Each of a wash line's three tanks needs an overflow connection, 120 a year in all. It sits in the rear wall, which is 2 mm 316 stainless with a 29.3 mm hole, and a hose tail with a female G1 thread screws 13 mm onto it from behind. Water comes in at 8 L/min and has to leave by gravity alone. A back panel stands 118 mm behind the wall, and the 55 mm hose tail must fit in front of it. The water is warm and holds detergent; the joint to the wall must be watertight and bear the pull of a spanner.

The tank is 316 and the joint must be tight for good, so I weld in a turned 316 nipple.

A spigot of 29 mm, 2 mm long, fills the wall's hole and ends flush inside. Behind it the body steps up to the thread's 33.25 mm, and this shoulder sets the depth while the weld is made.

The bore is 25 mm. At 8 L/min it would run full at only 0.27 m/s, which asks about 6 mm of head: 4 mm for the speed and 2 mm for the loss at the sharp entry. At the other end are 16 mm of G1 thread, more than the 13 mm that the tail takes, with a 5 mm undercut where the tool runs out. The wall there is still 2.5 mm.

The body stands 45 mm out. With the tail on, it reaches 87 mm, inside the 118 mm. One chucking turns, threads and parts it off.

The part in OpenSCAD (millimetres):

```openscad
// Overflow nipple.

$fn = 96;

TANK_T = 2;
G_ONE = [33.249, 2.309];
NIPPLE_L = 45;
NIPPLE_THREAD = 16;

function spigot_d(thread) = round(thread[0]) - 4;

function nipple_outline(thread, long) =
    let (
        r = thread[0] / 2,
        root = r - 0.7 * thread[1],
        start = long - NIPPLE_THREAD
    )
    [
        [spigot_d(thread) / 2, -TANK_T],
        [spigot_d(thread) / 2, 0],
        [r, 0],
        [r, start - 5],
        [root, start - 5],
        [root, start],
        [r, start],
        [r, long - 1.5],
        [r - 1.5, long]
    ];

// Revolves a closed outline of [radius, z] about z.
module turned(profile) {
    rotate_extrude()
        polygon(profile);
}

thread = G_ONE;
long = NIPPLE_L;

bore = spigot_d(thread) / 2 - 2;

turned(concat([[bore, -TANK_T]], nipple_outline(thread, long), [[bore, long]]));
```
